A spring cylinder relieves the shoulder of a robot arm. It hangs between two pins and swings as the arm leans, by up to 140° about the lower pin and 26° about the upper one. This part forms the joint at each end.

- Bearing: double-row ball bearing, 17 x 40 x 17.5 mm, held both ways along its axis and replaceable.
- Cylinder side: an M16 thread on the centre line, square to the pin. The joining face is 65 mm from the pin's centre; rod or screw reaches up to 20 mm in.
- At the lower end a 33 mm spacer on the pin enters from one side and bears on the inner ring with a 24 mm nose, 1 mm long. All else that clamps the inner rings, at either end, is 24 mm across.
- Pull: up to 3.4 kN, always in the same direction, at every cycle of the arm.
- Dusty hall, painted.

Two per arm, so 300 a year.

At 3.4 kN strength is no issue: the two sides of the ring, 15 x 23 mm each, see about 5 MPa. The thread and the bearing set the size. A bar 26 mm thick leaves 5 mm on either side of the M16 thread and room for bearing, lip and circlip.

I mill it from flat C45 bar. 300 a year don't pay for a forging die, and the outline is one pass round a 70 mm ring and a 32 mm neck, blended by 12 mm radii.

The seat is bored from one side, 0.012 mm tight, down to a 3 mm lip. The lip's 34 mm bore stops the outer ring and lets the 33 mm spacer through. A circlip groove closes the other side, so the bearing can be changed. The thread is 24 mm deep, and its drill ends well short of the seat.

CAD program (FreeCAD, mm):

```python
"""Balancer eye."""

import math
import FreeCAD as App
import Part
from FreeCAD import Vector

LEAD_IN = 0.5  # chamfer on seats, spigots and shaft ends
SNUG = 0.012  # off the diameter of the bearing's seat (K7)
DRILL_POINT = 140

BEARING_OD, BEARING_WIDTH = 40, 17.5  # 3203-2RS
CLIP_GROOVE, CLIP_SLOT = 42.5, 1.85
EYE_OD, EYE_WIDTH = 70, 26
EYE_LIP, EYE_LIP_BORE = 3, 34
EYE_NECK = 65
EYE_NECK_WIDTH = 32
PISTON_ROD = 16
TAP_PITCH = 2  # ISO 261, coarse
TAP_DEPTH = 24


def belt(circles, y):
    """The outline drawn counter-clockwise round circles (x, z, radius), like a belt round pulleys; a negative radius bends it inward."""
    pairs = list(zip(circles, circles[1:] + circles[:1]))
    ways = [math.atan2(b[1] - a[1], b[0] - a[0]) + math.asin((a[2] - b[2]) / math.dist(a[:2], b[:2])) for a, b in pairs]

    def on(c, way):
        return Vector(c[0] + c[2] * math.sin(way), y, c[1] - c[2] * math.cos(way))

    edges = []
    for (a, b), come, go in zip(pairs, ways[-1:] + ways, ways):
        turn = (go - come) % math.tau if a[2] > 0 else -((come - go) % math.tau)
        edges.append(Part.Arc(on(a, come), on(a, come + turn / 2), on(a, go)).toShape())
        edges.append(Part.LineSegment(on(a, go), on(b, go)).toShape())
    return Part.Face(Part.Wire(edges))


def eye_room():
    """What is machined out of the eye: the seat with its lip, and the circlip's groove. The circlip's side is +y."""
    along = Vector(0, 1, 0)
    face = EYE_WIDTH / 2
    floor = EYE_LIP - face
    r = (BEARING_OD - SNUG) / 2
    seat = Part.makeCylinder(r, face - LEAD_IN - floor, Vector(0, floor, 0), along)
    lead_in = Part.makeCone(r, r + LEAD_IN + 1.5, LEAD_IN + 1.5, Vector(0, face - LEAD_IN, 0), along)
    lip = Part.makeCylinder(EYE_LIP_BORE / 2, EYE_LIP + 10, Vector(0, -face - 10, 0), along)
    groove = Part.makeCylinder(CLIP_GROOVE / 2, CLIP_SLOT, Vector(0, floor + BEARING_WIDTH, 0), along)
    return seat.multiFuse([lead_in, lip, groove])


def eye_tap():
    """The tapped hole for the piston rod, with its core drill's point."""
    core = (PISTON_ROD - TAP_PITCH) / 2
    deep = TAP_DEPTH + 3 * TAP_PITCH
    point = core / math.tan(math.radians(DRILL_POINT / 2))
    thread = Part.makeCylinder(PISTON_ROD / 2, TAP_DEPTH + 1, Vector(0, 0, EYE_NECK - TAP_DEPTH))
    drilled = Part.makeCylinder(core, deep - TAP_DEPTH, Vector(0, 0, EYE_NECK - deep))
    tip = Part.makeCone(core, 0, point, Vector(0, 0, EYE_NECK - deep), Vector(0, 0, -1))
    return thread.multiFuse([drilled, tip])


BALANCER_EYE_OUTLINE = [
    (0, 0, EYE_OD / 2),
    (EYE_NECK_WIDTH / 2 + 12, 40, -12),
    (EYE_NECK_WIDTH / 2 - 2, EYE_NECK - 2, 2),
    (2 - EYE_NECK_WIDTH / 2, EYE_NECK - 2, 2),
    (-EYE_NECK_WIDTH / 2 - 12, 40, -12),
]

eye = belt(BALANCER_EYE_OUTLINE, -EYE_WIDTH / 2).extrude(Vector(0, EYE_WIDTH, 0))
eye = eye.cut(eye_room())
eye = eye.cut(eye_tap())

result = eye.removeSplitter()
Part.show(result)
```
